Datum: x = 0 mid-tank, positive aft; y = 0 the craft's centreline; z = 0 the rail tops. Sizes in mm.
- Holds 30 L of crop spray on a drone; lifts out upward.
- Rests on two rails, y = ±145 to ±165. Cross members between them leave x = -157 to 156 free below z = 0.
- Above the rails: a cover in front at x = -166, set back to -181 within y = ±62 and slanting aft from y = ±122 to reach -138 at ±150; a battery behind at x = 180, to y = ±88. Folded propellers pass at y = ±183.
- Nothing below z = -350.
- Rail screws reach in at x = -78 and 98, z = -34, to welded-on bosses.
- Welded fittings: two fillers with 72 spigots, one to each side; outlet and level-switch port low in front, up to 16 long (22 with the switch screwed in), and a floor drain, all with 24 spigots.
- Load: 30 kg at 3 g.
- Fertiliser, sun. 400 a year.

The room is narrow between the rails and wider above them, so the tank is a body 296 x 272 mm with a wider head, 326 x 334 mm. The head's shoulders sit on the rails and carry the 880 N without brackets. A brow, 354 mm long overall, fills the recess in front and reaches to 3 mm from the battery. To the filler lips it holds about 34 L.

A hollow part of this size at 400 a year suits rotational moulding, whose tool is far cheaper than a blow mould. HDPE resists the chemicals and can be welded. The process wants an even wall, here 3 mm, and round edges, here 10 mm outside. Shallow panels stiffen the flat sides.

The head's upper sides slope at 38°, and each has a 72 mm filler hole facing its user. A channel 16 mm deep in the front wall shelters the two port holes, so their fittings clear the cross member when the tank is lifted. The drain hole is in the floor.

CAD program (build123d, mm):

```python
"""Tank. x and y are the brief's; z = 0 lies 594 below the rail tops."""

import functools
import math
from build123d import *

X, Y, Z = Vector(1, 0, 0), Vector(0, 1, 0), Vector(0, 0, 1)
BOTH = (-1, 1)


def sin(angle):
    return math.sin(math.radians(angle))


def cos(angle):
    return math.cos(math.radians(angle))


def tan(angle):
    return math.tan(math.radians(angle))


def grid(xs, ys):
    return [(x, y) for x in xs for y in ys]


def pair(size, middle=0):
    return (middle - size, middle + size)


AXIS_Z = 574
RAIL_H = 40
RAIL_BOTTOM, RAIL_TOP = pair(RAIL_H / 2, AXIS_Z)
FLANGE_Z = 14
TANK_WALL = 3
TANK_R = 10
TANK_BOTTOM, TANK_SHOULDER, TANK_TOP, TANK_SLOPE = 272, 672, 734, 38
BODY_L, BODY_W, BODY_CORNER = 148, 136, 22  # half sizes
HEAD_L, HEAD_W, HEAD_CORNER, BROW_L, BROW_W = 163, 167, 45, 177, 58
TOP_GROOVES, SIDE_GROOVE_W, SIDE_PANELS = ((-128, 34), (0, 34), (128, 34)), 40, grid(pair(76), (395, 500))
CHANNEL_Z, CHANNEL = 400, (168, 350, 16)  # in the front wall; the ports stand in it and pass the cross member when the tank is lifted
NECK_Y = 127
NECK_HOLE = 72
NECK_Z = TANK_SHOULDER + (HEAD_W - NECK_Y) * tan(TANK_SLOPE)
TANK_LUG_X = (-78, 98)
TANK_LUG_Z = AXIS_Z - FLANGE_Z
LUG_DENT = (34, 34, 4)
PORT_Z = 306
PORT_Y = (0, 42)
PORT_HOLE = 24
PORT_X = CHANNEL[2] - BODY_L


def pad(length, width, radius, at=(0, 0, 0), plane=Plane.XY):
    """A rectangle with round corners; with a radius of half its width, a slot."""
    with BuildSketch() as sketch:
        if 2 * radius == min(length, width):
            SlotOverall(max(length, width), 2 * radius, rotation=0 if length > width else 90)
        else:
            RectangleRounded(length, width, radius)
    return plane.location * Pos(*at) * sketch.sketch.face()


def hole(at, along, d, depth, **more):
    return {"at": Vector(at), "along": Vector(along), "d": d, "depth": depth, **more}


def drilled(holes):
    """What drills, reamers and taps take away."""
    tools = []
    for h in holes:
        r, deep = h.get("ream", h["d"]) / 2, h["depth"]
        mouth = [(h["tap"] / 2, 0), (h["tap"] / 2, h["tap_depth"]), (r, h["tap_depth"])] if "tap" in h else [(r, 0)]
        section = Face(Wire.make_polygon([(u, 0, v) for u, v in [(0, 0), *mouth, (r, deep), (0, deep + r * tan(31))]]))
        tools.append(Plane(h["at"], z_dir=h["along"]) * Solid.revolve(section, 360, Axis.Z))
    return tools


def point(place, *at):
    return (place * Pos(*at)).position


def heading(place, way):
    return point(place, *way) - place.position


def rounded_block(facets, wall):
    """A block with round edges inside facets (point, outward normal), which are mirrored in x and y."""
    with BuildPart() as block:
        with Locations((0, 0, AXIS_Z)):
            Box(900, 900, 900)
        for at, normal in facets:
            for sx, sy in grid(BOTH if normal[0] else [1], BOTH if normal[1] else [1]):
                plane = Plane((sx * at[0], sy * at[1], at[2]), z_dir=(sx * normal[0], sy * normal[1], normal[2]))
                split(bisect_by=plane.offset(-TANK_R), keep=Keep.BOTTOM)
        offset(amount=TANK_R - wall, kind=Kind.ARC)
    return block.part


def dent(plane, length, width, depth, wall):
    """A shallow panel with sloping edges, sunk into the face that lies in plane."""
    grow = 2 * wall * tan(17)
    floor = pad(length - 3 * depth + grow, width - 3 * depth + grow, 5, (0, 0, -depth - wall), plane)
    mouth = pad(length + 3 + grow, width + 3 + grow, 5 + 1.5 * (depth + 1), (0, 0, 1 - wall), plane)
    return [floor, mouth]


@functools.cache
def tank_body(wall):
    body = [((BODY_L, 0, 0), (1, 0, 0)), ((0, BODY_W, 0), (0, 1, 0)), ((BODY_L - BODY_CORNER, BODY_W, 0), (1, 1, 0)), ((0, 0, TANK_BOTTOM), (0, 0, -1)),
            ((BODY_L - 12, 0, TANK_BOTTOM), (1, 0, -1)), ((0, BODY_W - 12, TANK_BOTTOM), (0, 1, -1)), ((0, 0, RAIL_TOP + 50), (0, 0, 1))]
    head = [((HEAD_L, 0, 0), (1, 0, 0)), ((0, HEAD_W, 0), (0, 1, 0)), ((HEAD_L - HEAD_CORNER, HEAD_W, 0), (1, 1, 0)), ((0, 0, RAIL_TOP), (0, 0, -1)), ((0, 0, TANK_TOP), (0, 0, 1)),
            ((0, HEAD_W, TANK_SHOULDER), (0, sin(TANK_SLOPE), cos(TANK_SLOPE))), ((BODY_L - 8, 0, RAIL_TOP), (1, 0, -1)), ((HEAD_L - 10, 0, TANK_TOP), (1, 0, 1))]
    brow = [((BROW_L, 0, 0), (1, 0, 0)), ((0, BROW_W + 26, 0), (0, 1, 0)), ((BROW_L, BROW_W, 0), (1, 1, 0)), ((0, 0, TANK_TOP - 14), (0, 0, 1)), ((0, 0, RAIL_TOP + 15), (0, 0, -1)),
            ((BROW_L, 0, RAIL_TOP + 46), (1, 0, -1)), ((BROW_L, 0, TANK_TOP - 33), (1, 0, 1))]
    throat = [((BODY_L - 2, 0, 0), (1, 0, 0)), ((0, BODY_W, RAIL_TOP - 5), (0, 1, -1)), ((BODY_L - BODY_CORNER, BODY_W, RAIL_TOP - 5), (1, 1, -1.4)),
              *(((0, 0, RAIL_TOP + 20 * s), (0, 0, s)) for s in BOTH)]
    with BuildPart() as tank:
        for facets in (body, throat, head, brow):
            add(rounded_block(facets, wall))
        for x, width in TOP_GROOVES:
            loft(dent(Plane((x, 0, TANK_TOP)), width, 250 if x else 150, 4, wall), mode=Mode.SUBTRACT)
        for s in BOTH:
            loft(dent(Plane((0, s * BODY_W, 430), x_dir=X, z_dir=s * Y), SIDE_GROOVE_W, 270, 5, wall), mode=Mode.SUBTRACT)
            for x, z in SIDE_PANELS:
                loft(dent(Plane((x, s * BODY_W, z), x_dir=X, z_dir=s * Y), 62, 66, 3, wall), mode=Mode.SUBTRACT)
            for x in TANK_LUG_X:
                loft(dent(Plane((x, s * BODY_W, TANK_LUG_Z), x_dir=X, z_dir=s * Y), *LUG_DENT, wall), mode=Mode.SUBTRACT)
        loft(dent(Plane((-BODY_L, 0, CHANNEL_Z), x_dir=Y, z_dir=-X), *CHANNEL, wall), mode=Mode.SUBTRACT)
        loft(dent(Plane((PORT_X, 0, TANK_BOTTOM + TANK_R), x_dir=Y, z_dir=-X - Z).offset(CHANNEL[2]), CHANNEL[0] - 4, 100, CHANNEL[2], wall), mode=Mode.SUBTRACT)  # its bevel at the floor
    return tank.part


def neck_place(side):
    return Pos(0, side * NECK_Y, NECK_Z) * Rot(-side * TANK_SLOPE, 0, 0)


TANK_HOLES = [*(hole((PORT_X - 1, y, PORT_Z), X, PORT_HOLE, 7) for y in PORT_Y), hole((0, 0, TANK_BOTTOM - 1), Z, PORT_HOLE, 7),
              *(hole(point(neck, 0, 0, 1), heading(neck, -Z), NECK_HOLE, 6) for neck in map(neck_place, BOTH))]

with BuildPart() as tank:
    add(tank_body(0))
    add(tank_body(TANK_WALL), mode=Mode.SUBTRACT)
    add(drilled(TANK_HOLES), mode=Mode.SUBTRACT)

result = tank.part
```
